A hand-operated collar slides on the leg of a wearable chair to free its knee lock. It is split in two; this is the half away from the wearer. Datum: knee axis and tube axis, z up, y toward the wearer.

- Joint with the front half: plane y = 0. The front's outline there is 58 mm wide at z −26.5 and 67 mm at z −102, and the two should meet flush.
- The front has two 5 mm pilots, 2 mm high, at x ±27.3, z −81, each with a hole for a 2.9 × 25 mm screw with a 5.5 mm head.
- Tube: 46 × 34 mm oval from z −75 down; the collar slides 14.5 mm along it.
- Above z −75 the thigh beam, 46.4 mm wide, swings through from behind as the leg folds.
- Folded, the beam leaves 25 mm behind the tube's axis.
- Hand pull: about 22 N. Make 40,000 a year.

The beam has to swing through above the tube, so this half is a collar at the bottom with two free arms above it. The arms are 4.2 mm thick because nothing ties them together at the back; the collar's wall is 2.3 mm. Between the arms there is 49.6 mm at the top, which leaves the 46.4 mm beam about 1.5 mm a side.

It is moulded in PA6-GF30 in a plain two-plate mould. The side walls have 1 degree of draft from the joint plane, and the screw holes lie along the pull. The bore has 0.2 mm of play a side on the tube.

The body is 19.5 mm deep, inside the 25 mm that the folded beam leaves. The screw heads sit in recesses at y −17.8, so a 25 mm screw reaches 7.2 mm past the joint into the front half. Shallow sockets take the pilots, which locate the halves before the screws pull them together. The lower edge has a wide notch through which the tube shows, and there are four 4.5 mm holes.

CAD program (FreeCAD, mm):

```python
"""Selector back."""

import math
import FreeCAD as App
import Part
from FreeCAD import Vector

DRAFT = 1
RIB_DRAFT = 0.6
PLAY = 0.2  # a side, between mouldings that slide
SMALL_HEAD = (5.5, 2.4)
SMALL_CLEAR = 3.2
FLAT = 12  # the straight part of the oval section
TUBE_TOP = -75
TUBE_R = 17
TONGUE_FRONT = 25
SELECTOR_TOP, SELECTOR_END, SELECTOR_TOP_W, SELECTOR_END_W = -26.5, -102, 58, 67
SELECTOR_CHEEK, SELECTOR_WALL = 4.2, 2.3
LIP_Y = TONGUE_FRONT + 0.4
SELECTOR_DEPTH, SELECTOR_TIP, SELECTOR_ROUND = 19.5, 9, 18  # depths
SELECTOR_SCREWS = [(s * 27.3, -81) for s in (-1, 1)]
SELECTOR_SEAT = 17.8
SELECTOR_BOSS = 7
SELECTOR_PILOT = (5, 2)
SELECTOR_HOLES, SELECTOR_HOLE_D = ((18, -81), (26.5, -90.5)), 4.5
SELECTOR_NOTCH = ((3.5, -79), (13.5, -87), (23, -103))
SIDES = (-1, 1)


def drafted(outline, length):
    """A solid from the outline at y = 0 to y = length, with draft: it narrows as it leaves the plane."""
    inset = abs(length) * math.tan(math.radians(DRAFT))
    return Part.makeLoft([outline(0, 0), outline(length, inset)], True, True)


def drafted_round(x, z, radius, start, length, draft):
    """A cone along y from start, which narrows by the draft."""
    end_radius = radius - abs(length) * math.tan(math.radians(draft))
    return Part.makeCone(radius, end_radius, abs(length), Vector(x, start, z), Vector(0, length, 0))


def mirrored(points):
    """A closed outline from its right half."""
    return [*points, *((-u, v) for u, v in reversed(points))]


def across(points, half_width):
    """A closed outline in y and z, extruded to both sides."""
    corners = [Vector(-half_width, y, z) for y, z in points]
    return Part.Face(Part.makePolygon(corners + corners[:1])).extrude(Vector(2 * half_width, 0, 0))


def selector_half_width(z, inset=0):
    """Half the width at z, with the slanting side moved in squarely by the inset."""
    slope = (SELECTOR_END_W - SELECTOR_TOP_W) / (SELECTOR_END - SELECTOR_TOP) / 2
    return SELECTOR_TOP_W / 2 + slope * (z - SELECTOR_TOP) - inset * math.hypot(1, slope)


def selector_outline(wall, bottom, top):
    """The slanting outline inside a wall, as a function of y and inset."""
    def outline(y, inset):
        right = [(selector_half_width(z, inset) - wall, z) for z in (bottom + inset, top - inset)]
        points = [Vector(x, y, z) for x, z in mirrored(right)]
        return Part.makePolygon(points + points[:1])
    return outline


def selector_side_view(wall=0):
    """The outline in y and z of the half behind the tube, or of the room inside it."""
    depth, end = wall - SELECTOR_DEPTH, SELECTOR_END + wall
    tip = (-SELECTOR_TIP, SELECTOR_TOP - 0.3)
    heel = (depth, end + 0.4)
    view = across([(0, SELECTOR_TOP), tip, (depth, TUBE_TOP + 3), heel, (0, end)], SELECTOR_END_W)
    for (y, z), radius in ((heel, SELECTOR_ROUND - wall), (tip, 5)):
        corner = Vector(0, y, z)
        view = view.makeFillet(radius, [e for e in view.Edges if e.CenterOfMass.distanceToPoint(corner) < 0.01])
    return view


def selector_fork():
    """The room between the cheeks: open at the back."""
    return drafted(selector_outline(SELECTOR_CHEEK, TUBE_TOP, SELECTOR_TOP + 2), -LIP_Y)


def hollow_outline(y, inset):
    x, z = SELECTOR_SCREWS[1]
    radius = SELECTOR_BOSS / 2 + inset
    bottom, top = SELECTOR_END + 1 + inset, TUBE_TOP - SELECTOR_WALL - inset
    right = [(selector_half_width(v, inset) - SELECTOR_WALL, v) for v in (bottom, z - radius)]
    right += [(x, z - radius), (x - radius, z), (x - radius, top)]
    points = [Vector(u, y, v) for u, v in mirrored(right)]
    edges = [Part.LineSegment(a, b).toShape() for a, b in zip(points, points[1:] + points[:1])]
    # round the screw bosses
    u, v = x - radius * math.sqrt(0.5), z - radius * math.sqrt(0.5)
    edges[2] = Part.Arc(points[2], Vector(u, y, v), points[3]).toShape()
    edges[6] = Part.Arc(points[6], Vector(-u, y, v), points[7]).toShape()
    return Part.Wire(edges)


def selector_hollow():
    """The room inside the collar, round two screw bosses."""
    return drafted(hollow_outline, -SELECTOR_DEPTH).common(selector_side_view(SELECTOR_WALL))


def selector_bore():
    x, r, z = FLAT / 2, TUBE_R + PLAY, TUBE_TOP + 1
    oval = Part.Wire([
        Part.LineSegment(Vector(-x, -r, z), Vector(x, -r, z)).toShape(),
        Part.Arc(Vector(x, -r, z), Vector(x + r, 0, z), Vector(x, r, z)).toShape(),
        Part.LineSegment(Vector(x, r, z), Vector(-x, r, z)).toShape(),
        Part.Arc(Vector(-x, r, z), Vector(-x - r, 0, z), Vector(-x, -r, z)).toShape(),
    ])
    return Part.Face(oval).extrude(Vector(0, 0, SELECTOR_END - TUBE_TOP - 2))


def selector_half():
    half = drafted(selector_outline(0, SELECTOR_END - 2, SELECTOR_TOP + 2), -SELECTOR_DEPTH - 1)
    half = half.common(selector_side_view())
    for room in (selector_fork(), selector_hollow(), selector_bore()):
        half = half.cut(room)
    return half


def selector_notch(start, length):
    """The room under a flat top, between two round flanks."""
    apex, flank, foot = SELECTOR_NOTCH
    drop = length * math.tan(math.radians(DRAFT))
    bottom = foot[1] - 3
    notch = across(
        [(start, apex[1]), (start + length, apex[1] - drop), (start + length, bottom), (start, bottom)],
        foot[0],
    )
    circle = Part.Circle(*(Vector(x, start, z) for x, z in SELECTOR_NOTCH))
    for s in SIDES:
        notch = notch.common(drafted_round(s * circle.Center.x, circle.Center.z, circle.Radius, start, length, DRAFT))
    return notch


depth = SELECTOR_DEPTH
outside = -depth - 1
back = selector_half()
# the tube shows through a notch
back = back.cut(selector_notch(outside, depth + 2))
for x, z in SELECTOR_HOLES:
    for s in SIDES:
        back = back.cut(Part.makeCylinder(SELECTOR_HOLE_D / 2, depth / 2, Vector(s * x, outside, z), Vector(0, 1, 0)))
for start, length, radius, draft in (
    (0, -depth - 1, SMALL_CLEAR / 2 + 0.15, RIB_DRAFT),
    (0, -SELECTOR_PILOT[1] - PLAY, SELECTOR_PILOT[0] / 2 + 0.05, 10),
    (outside, depth + 1 - SELECTOR_SEAT, SMALL_HEAD[0] / 2 + PLAY, DRAFT),
):
    for x, z in SELECTOR_SCREWS:
        back = back.cut(drafted_round(x, z, radius, start, length, draft))

result = back.removeSplitter()
Part.show(result)
```
